This piece bolts a servo motor to its machine and carries the front bearing. All depths run back from the mounting face.

The machine takes a pilot 80 h7, 5 high, and four M6 screws with 12 mm washers on a 100 circle, within a 90 square. The 47 x 14 bearing lies at 7 to 21 and must slide; a wave washer in front of it needs 1.5. An 18 mm shaft collar passes through, and some motors add an 18 x 35 x 7 lip seal. The frame begins at 29.5, with an 84 H7 bore that its stator opens by 0.05. Its four M4 threads lie at (23.8, 40.6) and every 90° on; their screw heads, 7 across and 5 high, must stay below the mounting face. An O-ring 81 x 1.5 on the floor of the frame's bore, 3.7 deep, must be squeezed to 1.2. The stator's core, at most 80.2 across, reaches forward to 28.75. The winding, 77.7 outside, reaches forward to 18.75, where its bore is 55; from 21.5 back the bore is 54. The rotor reaches forward to 22.75.

The bearing brings 809 N, the motor 8.92 N m. 20,000 a year.

The shape is full of pockets and needs only a few true faces, so at 20,000 a year I die-cast it in A380 and turn the pilot, the seats and the joint.

The bearing seat starts 5.5 behind the mounting face, which leaves the wave washer its 1.5. The hub round it is 53 across at its end, so it reaches inside the winding and the motor stays short. A web only 3 thick joins hub and rim, stiffened by twelve ribs in front and eight behind.

The M4 heads stand in notches 5.4 deep, so they end 0.4 below the face. An M6 washer reaches in to 44 from the axis, but the body behind the flange has a radius of 44.85. Each corner is therefore hollowed to 42.6.

The spigot is 84.05, to match the opened frame. It is 2.5 long, which squeezes the O-ring to 1.2, and its bore clears the stator's core by over 0.25 all round. In front, a 35 mm seat 7 deep is ready for the lip seal.

The model, in CadQuery:

```python
"""Front bracket. Z = 0 is the mounting face and +Z points toward the machine, so depths behind the face are negative."""

from math import cos, hypot, radians, sin, sqrt
import cadquery as cq

FRAME_FRONT = -29.5
FRAME_REAR = -73
STOCK = 0.5  # on machined faces
DRAFT = 1  # outside
CORE_DRAFT = 3
ROOT_R = 0.6  # in cast corners
LEAD_IN = 0.3
NOSE_R = 0.4  # in turned corners
PLAY = 0.03  # comes off a loose spigot's diameter; this piece's spigot has none
M2_5 = 2.5
M3 = 3
M4 = 4
CLEAR = {M2_5: 2.9, M3: 3.4, M4: 4.5}
FLANGE, FLANGE_T, FLANGE_CORNERS = 90, 10, 120
PILOT_D, PILOT_H, PILOT_BORE = 80, 5, 70
MOUNT_CIRCLE, MOUNT_D = 100, 6.6
BOSS_D, BOSS_TOP = 48, 4
SEAL_SEAT_D, SEAL_SEAT_FLOOR = 35, -3  # takes a lip seal 18 x 35 x 7, which this version goes without
POCKET_RIBS, POCKET_RIB_T, POCKET_RIB_TOP = 12, 1.8, 2
POCKET_FLOOR = -2
RIB_OUTER = 27.9
TIE = (23.8, 40.6)  # the M4 screws into the frame
TIE_PIN_D = 4.2
LIGHTENING, LIGHTENING_D = (-23.8, 39.6), 5.6  # cored into each rib that has no screw
FRONT_D, FRONT_FLATS = 89.7, 89.8  # at the flange
FRONT_RIB = (19.2, 28.4)
FRONT_BAND_END = -13.3
NOTCH_W, NOTCH_FLOOR = 8.8, -5.4
RELIEF_FLOOR, RELIEF_TO = 42.6, -26.5  # room for the mounting screws' heads and washers
FRONT_WEB = -5
FRONT_HUB_D, FRONT_HUB_END, FRONT_SEAT_FLOOR = 53, -21.5, -5.5
SHAFT_HOLE_D = 24
INNER_RIBS, INNER_RIB_T, INNER_RIB_END = 8, 3, -15
SPIGOT_D, SPIGOT_BORE, SPIGOT_L = 84, 81, 2.5  # fits into the frame
FRONT_SWELL = 0.05
FRONT_BEARING = (20, 47, 14)
RIB_CORNER_R = round(hypot(FLANGE / 2, RIB_OUTER)) + 1


def polar(r, angle):
    return r * cos(radians(angle)), r * sin(radians(angle))


def turn(point, angle):
    c, s = polar(1, angle)
    return point[0] * c - point[1] * s, point[0] * s + point[1] * c


def four(point):
    """A place on the top side, and its like on the three others."""
    return [turn(point, 90 * k) for k in range(4)]


MOUNT_HOLES = four(polar(MOUNT_CIRCLE / 2, 45))


def level(z):
    return cq.Workplane("XY", origin=(0, 0, z))


def round_corner(sketch, x, y, radius):
    return sketch.vertices(cq.selectors.NearestToPointSelector((x, y, 0))).fillet(radius).reset()


def outline(points):
    """A polygon; a third number rounds that corner."""
    sketch = cq.Sketch().face(cq.Wire.makePolygon([cq.Vector(*p[:2]) for p in points], close=True))
    for x, y, radius in (p for p in points if len(p) == 3):
        sketch = round_corner(sketch, x, y, radius)
    return sketch


def revolved(points):
    """A round body from its half section (radius, z)."""
    return cq.Workplane("XZ").placeSketch(outline(points)).revolve(360, (0, 0, 0), (0, 1, 0))


def ribbed(d, flats, rib, edge, root):
    """A disc with a pair of ribs (from, to) on each of its four sides, rounded at their edges and roots."""
    a, b = rib
    middle = (a + b) / 2
    sketch = (
        cq.Sketch()
        .circle(d / 2)
        .push([(-middle, 0), (middle, 0)])
        .rect(b - a, flats)
        .push([(0, -middle), (0, middle)])
        .rect(flats, b - a)
        .reset()
        .clean()
        .vertices(">X or <X or >Y or <Y")
        .fillet(edge)
        .reset()
    )
    for side in (-b, -a, a, b):
        for x, y in four((side, sqrt((d / 2) ** 2 - side**2))):
            sketch = round_corner(sketch, x, y, root)
    return sketch


def bays(z, count, rib, inner, outer, floor, draft=4.5):
    """The rounded hollows between radial ribs, from the ribs' tops at z to the floor."""
    sketch = cq.Sketch().circle(outer).circle(inner, mode="s")
    for k in range(count // 2):
        sketch = sketch.rect(2 * (outer + 1), rib, angle=360 * k / count, mode="s")
    sketch = sketch.vertices().fillet(2).reset()
    return (
        level(z)
        .placeSketch(sketch)
        .extrude(floor - z, taper=draft)
        .faces("<Z" if floor < z else ">Z")
        .edges()
        .fillet(1.2)
    )


def cored(z, places, d, depth, draft=1.7):
    """What tapered pins of the die leave open, from z over depth."""
    return level(z).pushPoints(places).circle(d / 2).extrude(depth, taper=draft)


def spigot(d, face, end, play=PLAY):
    """From the end of a spigot over its lead-in to the face that it stands on."""
    r, way = (d - play) / 2, 1 if end > face else -1
    return [(r - LEAD_IN, end), (r, end - way * LEAD_IN), (r, face, NOSE_R)]


def turned_off(path, to):
    """What the lathe takes off between a path and the height to."""
    return revolved([*path, (path[-1][0], to), (path[0][0], to)])


FRONT_FACE_PATH = [(PILOT_D / 2 - 0.5, PILOT_H), (PILOT_D / 2, PILOT_H - 0.5), (PILOT_D / 2, 0, NOSE_R), (FLANGE_CORNERS / 2 + 1, 0)]
SEAL_SEAT_PATH = [(SEAL_SEAT_D / 2 + 0.6, BOSS_TOP), (SEAL_SEAT_D / 2, BOSS_TOP - 1), (SEAL_SEAT_D / 2, SEAL_SEAT_FLOOR, NOSE_R), (SHAFT_HOLE_D / 2 - 1, SEAL_SEAT_FLOOR)]
FRONT_JOINT_PATH = [(SPIGOT_BORE / 2 - 1, FRAME_FRONT - SPIGOT_L), *spigot(SPIGOT_D + FRONT_SWELL, FRAME_FRONT, FRAME_FRONT - SPIGOT_L, play=0), (RIB_CORNER_R, FRAME_FRONT)]
FRONT_SEAT_PATH = [(FRONT_BEARING[1] / 2 + 0.5, FRONT_HUB_END), (FRONT_BEARING[1] / 2, FRONT_HUB_END + 0.8), (FRONT_BEARING[1] / 2, FRONT_SEAT_FLOOR, NOSE_R), (SHAFT_HOLE_D / 2 - 1, FRONT_SEAT_FLOOR)]


def relief(angle):
    """The hollow in one corner channel of the front bracket, from the flange's back on; a slide of the die forms it."""
    floor = RELIEF_FLOOR - FRONT_RIB[1] * sqrt(2) + 0.2
    sections = [
        outline([(-FLANGE_T, -half), (-FLANGE_T, half), (end, half, 1), (end, -half, 1)]).moved(cq.Location((0, 0, r)))
        for r, half, end in ((RELIEF_FLOOR, floor, RELIEF_TO + 0.3), (RELIEF_FLOOR + 2.4, floor + 2.2, RELIEF_TO))
    ]
    outward = cq.Plane(origin=(0, 0, 0), xDir=(0, 0, 1), normal=(*polar(1, angle), 0))
    return cq.Workplane(outward).placeSketch(*sections).loft()


def front_bracket_casting():
    end = FRAME_FRONT - SPIGOT_L - STOCK
    flange = (
        cq.Sketch()
        .rect(FLANGE, FLANGE)
        .rect(FLANGE_CORNERS, FLANGE_CORNERS, angle=45, mode="i")
        .vertices()
        .fillet(1.5)
        .reset()
    )
    back = level(-FLANGE_T)
    body = level(-FLANGE_T).placeSketch(flange).extrude(FLANGE_T + STOCK, taper=DRAFT)
    body = body.union(
        level(-FLANGE_T)
        .placeSketch(ribbed(FRONT_D, FRONT_FLATS, FRONT_RIB, 0.9, 0.6))
        .extrude(FRAME_FRONT - STOCK + FLANGE_T, taper=DRAFT)
    )
    for width, height in ((2 * TIE[0], FRONT_FLATS), (FRONT_FLATS, 2 * TIE[0])):
        body = body.union(back.rect(width, height).extrude(FRONT_BAND_END + FLANGE_T, combine=False, taper=DRAFT))
    # Pilot and spigot
    body = body.union(revolved([
        (0, PILOT_H), (PILOT_D / 2 + 0.35, PILOT_H), (PILOT_D / 2 + 0.6, 0), (SPIGOT_D / 2 + 0.6, FRAME_FRONT), (SPIGOT_D / 2 + 0.4, end), (0, end)]))
    body = (
        body.edges("%CIRCLE")
        .filter(lambda e: end + 1 < e.Center().z < 1 and PILOT_D / 2 < e.radius() < SPIGOT_D / 2 + 1)
        .fillet(ROOT_R)
    )
    # Ring pocket, boss and seal seat
    body = body.cut(revolved([
        (0, PILOT_H), (PILOT_BORE / 2, PILOT_H), (PILOT_BORE / 2 - 0.2, POCKET_RIB_TOP), (BOSS_D / 2, POCKET_RIB_TOP), (BOSS_D / 2 - 0.15, BOSS_TOP, 0.6),
        (SEAL_SEAT_D / 2 - 0.3, BOSS_TOP), (SEAL_SEAT_D / 2 - 0.75, SEAL_SEAT_FLOOR + STOCK, 0.8), (SHAFT_HOLE_D / 2 + 0.25, SEAL_SEAT_FLOOR + STOCK),
        (SHAFT_HOLE_D / 2, FRONT_SEAT_FLOOR - STOCK), (0, FRONT_SEAT_FLOOR - STOCK)]))
    body = body.cut(bays(POCKET_RIB_TOP, POCKET_RIBS, POCKET_RIB_T, BOSS_D / 2, PILOT_BORE / 2 - 0.2, POCKET_FLOOR))
    # Room for the coils' ends, and the ribbed hub of the bearing
    body = body.cut(revolved([
        (0, end), (SPIGOT_BORE / 2, end), (SPIGOT_BORE / 2 - 0.6, INNER_RIB_END), (FRONT_HUB_D / 2 + 0.35, INNER_RIB_END), (FRONT_HUB_D / 2, FRONT_HUB_END, 0.8),
        (FRONT_BEARING[1] / 2 - 0.25, FRONT_HUB_END), (FRONT_BEARING[1] / 2 - 0.9, FRONT_SEAT_FLOOR - STOCK, 0.8), (0, FRONT_SEAT_FLOOR - STOCK)]))
    body = body.cut(bays(INNER_RIB_END, INNER_RIBS, INNER_RIB_T - 1, FRONT_HUB_D / 2 + 0.35, SPIGOT_BORE / 2 - 0.6, FRONT_WEB, CORE_DRAFT))
    # Notches for the screws' heads, cored mounting holes, corner reliefs
    notches = four((TIE[0], TIE[1] + NOTCH_W / 2))
    body = body.cut(
        level(NOTCH_FLOOR)
        .pushPoints(notches[::2])
        .slot2D(2 * NOTCH_W, NOTCH_W, 90)
        .pushPoints(notches[1::2])
        .slot2D(2 * NOTCH_W, NOTCH_W)
        .extrude(STOCK - NOTCH_FLOOR, taper=-CORE_DRAFT)
    )
    body = body.cut(cored(STOCK, MOUNT_HOLES, MOUNT_D - 0.4, -FLANGE_T - STOCK, CORE_DRAFT))
    body = body.cut(cored(FRAME_FRONT - STOCK, four(TIE), TIE_PIN_D, NOTCH_FLOOR - FRAME_FRONT + STOCK))
    body = body.cut(cored(FRAME_FRONT - STOCK, four(LIGHTENING), LIGHTENING_D, FRONT_WEB - FRAME_FRONT + 1.5, 2))
    for k in range(4):
        body = body.cut(relief(45 + 90 * k))
    return body


part = front_bracket_casting()
for path, to in ((FRONT_FACE_PATH, PILOT_H + 1), (SEAL_SEAT_PATH, PILOT_H + 1), (FRONT_JOINT_PATH, FRAME_REAR), (FRONT_SEAT_PATH, FRAME_REAR)):
    part = part.cut(turned_off(path, to))

result = (
    part.copyWorkplane(level(0))
    .pushPoints(MOUNT_HOLES)
    .hole(MOUNT_D, FLANGE_T)
    .pushPoints(four(TIE))
    .hole(CLEAR[M4])
)
```
